Behind the belly hatch of a solar aircraft, the underside of the 900 mm wide centre section has to be closed. Taking x forward from the outer panels' leading edge, which lies 335 mm behind the centre section's own nose, the hatch hinges end at x -60, a sill to bond on runs back to -74, and the section ends at -674. Ribs about 128 mm apart and three spanwise stringers support the covering, which bends only gently, to a 1,500 mm radius. Two servo bays centred at x -590, 208.6 mm either side of the centreline, need openings 80 mm along the chord and 120 across. Each has four M3 cover screws at ±47 and ±67 mm from its centre, in nuts with 4 mm barrels. Air loads stay below 140 Pa and mass matters. The yearly need is six.

Nothing here asks for stiffness: ribs and stringers hold the shape, and the covering carries 140 Pa across bays of 128 mm. I use 0.1 mm polyester film, about 74 g for the piece. Polycarbonate of 0.2 mm would weigh about 128 g.

The film is laser-cut flat with its openings and wrapped onto the frame, since it curves in one direction only. One sheet covers the full 900 mm width, without a seam along the airflow.

Its front edge lies at x -62, which clears the hinges by 2 mm and leaves a 12 mm glue lap on the sill. The rear edge runs out to the end of the section. The two servo openings are cut at their full 80 x 120 mm, and eight 4 mm holes match the nut barrels around them.

The model, in FreeCAD:

```python
"""Centre lower skin."""

import math
import FreeCAD as App
import Part
from FreeCAD import Vector

SIDES = (1, -1)  # right, left
MODULE = 900  # span of a solar module, and of the centre section
BELLY_Y = -85
COVE_X = -674  # rear edge of the centre section
BEND_X, BEND_R = -350, 1500
COVE_Y = -64
FILM_T = 0.1
CENTRE_RIB_T = 2
CENTRE_RIBS = (64, 192, 320)
SERVO_RIB = CENTRE_RIBS[1]
SERVO_TOP = 15.4
LINK_OUT = SERVO_RIB + CENTRE_RIB_T / 2 + SERVO_TOP + 0.2
BAY_X = -590
BAY_SIZE = (80, 120)
BAY_RIM = 14
BLIND_NUT_D = 4
HATCH_HINGE_X = -46
LEAF_W = 14

BAY_SCREWS = [(i * (BAY_SIZE[0] + BAY_RIM) / 2, j * (BAY_SIZE[1] + BAY_RIM) / 2) for i in SIDES for j in SIDES]

# The belly runs level from the hatch, then bends up to the cove
turn = math.atan2(COVE_Y - BELLY_Y, BEND_X - COVE_X)
bend_centre = Vector(BEND_X + BEND_R * math.tan(turn / 2), BELLY_Y + BEND_R, -MODULE / 2)


def outward(angle):
    return Vector(-math.sin(angle), -math.cos(angle), 0)


def belly(out):
    """Points along the belly, front to rear: front edge, start, middle and end of the bend, rear edge."""
    front = Vector(HATCH_HINGE_X - LEAF_W - 2, BELLY_Y, -MODULE / 2) + outward(0) * out
    bend = [bend_centre + outward(a) * (BEND_R + out) for a in (0, turn / 2, turn)]
    rear = Vector(COVE_X, COVE_Y, -MODULE / 2) + outward(turn) * out
    return [front, *bend, rear]


a, b, c, d, e = belly(0)
f, g, h, i, j = belly(FILM_T)
profile = Part.Wire([
    Part.LineSegment(a, b).toShape(),
    Part.Arc(b, c, d).toShape(),
    Part.LineSegment(d, e).toShape(),
    Part.LineSegment(e, j).toShape(),
    Part.LineSegment(j, i).toShape(),
    Part.Arc(i, h, g).toShape(),
    Part.LineSegment(g, f).toShape(),
    Part.LineSegment(f, a).toShape(),
])
sheet = Part.Face(profile).extrude(Vector(0, 0, MODULE))

# Servo bays and their screws: x along the surface, y out of it
bay = App.Placement(
    Vector(BAY_X, COVE_Y - (BAY_X - COVE_X) * math.tan(turn), 0),
    App.Rotation(Vector(0, 0, 1), 180 - math.degrees(turn)),
)
cutters = []
for k in SIDES:
    cutters.append(Part.makeBox(BAY_SIZE[0], 2, BAY_SIZE[1], Vector(-BAY_SIZE[0] / 2, -1, k * LINK_OUT - BAY_SIZE[1] / 2)))
    for x, z in BAY_SCREWS:
        cutters.append(Part.makeCylinder(BLIND_NUT_D / 2, 6, Vector(x, -3, k * LINK_OUT + z), Vector(0, 1, 0)))

result = sheet.cut([cutter.transformed(bay.toMatrix()) for cutter in cutters])
Part.show(result)
```
